A sewer crawler is lowered on a hook above its hull, and a post on each side carries that load down. Heights count from the axles. The hull's flat side offers six blind M4 threads, 5 mm deep, in pairs 13 mm apart at heights of −17, 4 and 25 mm. At the top, the post meets the end of a crosspiece in the same plane as the hull's side, with M4 threads on its centre line at 257 and 287 mm; the crosspiece's top is at 296 mm. A tyre runs 34 mm out from the hull's side. At the 1,000 N proof load each post takes 500 N. Wet, gritty surroundings; 60 a year.

Both joints lie in one plane, so a straight bar does the job. I saw it from 25 x 10 mm flat in 6061, drill it and anodise it; nothing needs bending or welding.

The bar is 320 mm long and ends 7 mm below the lowest screws. The load enters at its inner face, 5 mm off its middle, and so adds 2.5 N m of bending to the 500 N. At the top pair of foot holes that comes to about 15 MPa, so the section has plenty in hand for knocks.

The foot holes are spot-faced 2 mm deep. An M4 x 12 screw then enters the hull by 4 mm, where the full 10 mm of bar would leave it only 2. The two upper screws are countersunk flush.

The part in build123d (millimetres):

```python
"""Upright. X runs up the bar from the axles' level; z = 0 lies on the hull."""

from build123d import *

CLEAR = {1.6: 1.8, 2: 2.4, 2.5: 2.9, 3: 3.4, 4: 4.5, 5: 5.5, 6: 6.6, 8: 9}
SUNK_HEAD = 2.24  # ISO 10642 head, in diameters
FRAME_TOP = 296
FRAME_FOOT = -24
BAR_W = 25
BAR_T = 10
FRAME_SCREWS, FRAME_SPOT_FACE = [(z, s * 6.5) for z in (-17, 4, 25) for s in (1, -1)], 2
CROSS_SCREW_DROPS = (9, 39)
DOWN = (Align.CENTER, Align.CENTER, Align.MAX)


def on_top(points, z):
    return [Pos(x, y, z) for x, y in points]


def drill(places, d, depth, lead_in=0):
    with Locations(*places):
        Cylinder(d / 2, depth, align=DOWN, mode=Mode.SUBTRACT)
        if lead_in:
            Cone(d / 2 - lead_in, d / 2 + lead_in, 2 * lead_in, align=DOWN, mode=Mode.SUBTRACT)


def countersink(places, m, depth):
    drill(places, CLEAR[m], depth)
    with Locations(*places):
        Cone(m / 2, SUNK_HEAD * m / 2, (SUNK_HEAD - 1) * m / 2, align=DOWN, mode=Mode.SUBTRACT)


with BuildPart() as bar:
    with Locations((FRAME_FOOT, 0, 0)):
        Box(FRAME_TOP - FRAME_FOOT, BAR_W, BAR_T, align=(Align.MIN, Align.CENTER, Align.MIN))
    feet = on_top(FRAME_SCREWS, BAR_T)
    drill(feet, CLEAR[4], BAR_T)
    drill(feet, 8, FRAME_SPOT_FACE)
    countersink(on_top([(FRAME_TOP - drop, 0) for drop in CROSS_SCREW_DROPS], BAR_T), 4, BAR_T)

result = bar.part
```
